- Closes the open front of the gear housing in a robot's knee against dust and fingers. It must come off by hand for service.
- Datum: the knee's pivot axis, at mid width; x forward out of the housing, mm.
- Housing: nylon, 14.6 wide, outer radius 10.4. Its front is open over 98° each way from x, down to radius 9.4. Inside that radius its side walls, 1.8 thick, stand only from 6.95 above and below the axis outward, and end at x 5.5. Near x 0, above and below, it has notches in both side edges that reach in to radius 8.55.
- Inside: a steel gear turns with radius 9. Two fixed metal arms, radius 6.8, stand at the sides.
- Outside: the shin's fork sweeps past at radius 11. For service the shin comes off before the band.
- Carries no drive load, only knocks.
- 300 a year.

Only 2 mm lies between the turning gear and the passing fork. The band takes the middle of it: 1 mm thick, from radius 9.4 to 10.4, which leaves 0.4 mm to the gear and 0.6 mm to the fork. It also continues the housing's round outside without a step.

A screw would have nowhere to go, so the band snaps on. It wraps 97° each way, just past half a turn, and ends in four small barbs that drop into the housing's notches. Each barb is 0.5 mm deep, with a ramp in front and a 45° face behind, and the band springs open 0.5 mm a side to pass. PA12 bends that far without cracking, and sintering makes the barbs without a mould.

The 45° faces let the band come off by hand. Faces square to a forward pull would hold it for good, for the ends lie flush, 0.2 mm from the housing's edge, so no nail gets under to lift them. With the shin off, finger and thumb hold the band by its flat sides, 3.4 mm deep at the front, and pull it forward. Lifting an end 0.5 mm takes about 10 N; the 45° face, with friction of 0.3, makes that a pull of about 19 N, one end after the other. Barbs 0.75 mm deep would ask 28 N. No knock shakes the band off: it weighs 0.6 g, so a pull of 19 N would take over 3000 times gravity.

Side walls 1.2 mm thick reach in to radius 6.95, 0.15 mm off the metal arms, and close the gaps beside them. Forward of x 5.7, 0.2 mm ahead of the housing's side walls, they run on up and down to the band's rim. If they stopped at 6.7 above and below the axis there too, each of the four corners would keep a three-cornered hole of 1.1 by 0.9 mm, and dust would get in. Slits still remain round the side walls, most of them under 0.3 mm, but behind x 2.4 the one between arm and housing is up to 0.6 mm wide, too narrow for a wall. Nothing moves there, so stiff grease must fill them when the band goes on. A fine groove, 0.4 mm wide, runs round the middle.

The model, in build123d:

```python
"""Knee band. Snaps round the hub and closes the gear room."""

import math
from build123d import *

HUB_R = 10.4
HUB_HALF = 7.3
BAND_T, BAND_WRAP, BAND_SEAM, BAND_SIDE = 1, 97, (0.4, 0.2), 1.2
BARB = 0.5
BARB_X = -0.2
CORNER_X = 5.7  # forward of this the side walls run on to the rim
ROOM_R = HUB_R - BAND_T
SOCKET_PLAY = 0.15
YOKE_R = 6.8


def sin(degrees):
    return math.sin(math.radians(degrees))


def cos(degrees):
    return math.cos(math.radians(degrees))


def across(y):
    """A sketch plane square to y, with x and z as they are. Extruding goes toward -y."""
    return Plane.XZ.offset(-y)


def band_outline(inner, outer, wrap):
    with BuildSketch() as band:
        Circle(outer)
        Circle(inner, mode=Mode.SUBTRACT)
        Polygon((0, 0), *[(2 * outer * cos(a), 2 * outer * sin(a)) for a in (-wrap, -wrap / 3, wrap / 3, wrap)], align=None, mode=Mode.INTERSECT)
    return band.sketch


with BuildPart() as band:
    with BuildSketch(Plane.XZ):
        add(band_outline(ROOM_R, HUB_R, BAND_WRAP))
    extrude(amount=HUB_HALF, both=True)
    with BuildSketch(*[across(y) for y in (HUB_HALF, BAND_SIDE - HUB_HALF)]):  # side walls round the yoke's arms, and barbs
        add(band_outline(YOKE_R + SOCKET_PLAY, HUB_R - 0.5, 70))
        with Locations(*[(CORNER_X - HUB_R, s * (YOKE_R - 0.1 + HUB_R)) for s in (1, -1)]):  # room for the housing's side walls
            Rectangle(2 * HUB_R, 2 * HUB_R, mode=Mode.SUBTRACT)
        for s in (1, -1):  # the barbs' 45 degree faces lift them out when the band is pulled forward
            Polygon(*[(BARB_X + x, s * (ROOM_R + z)) for x, z in ((0.3, 0.3), (-BARB, -BARB), (-0.7, -BARB), (-0.95, 0.1))][::s], align=None)
    extrude(amount=BAND_SIDE, dir=(0, -1, 0))
    with BuildSketch(Plane.XZ):
        Circle(HUB_R + 1)
        Circle(HUB_R - BAND_SEAM[1], mode=Mode.SUBTRACT)
    extrude(amount=BAND_SEAM[0] / 2, both=True, mode=Mode.SUBTRACT)

result = band.part
```
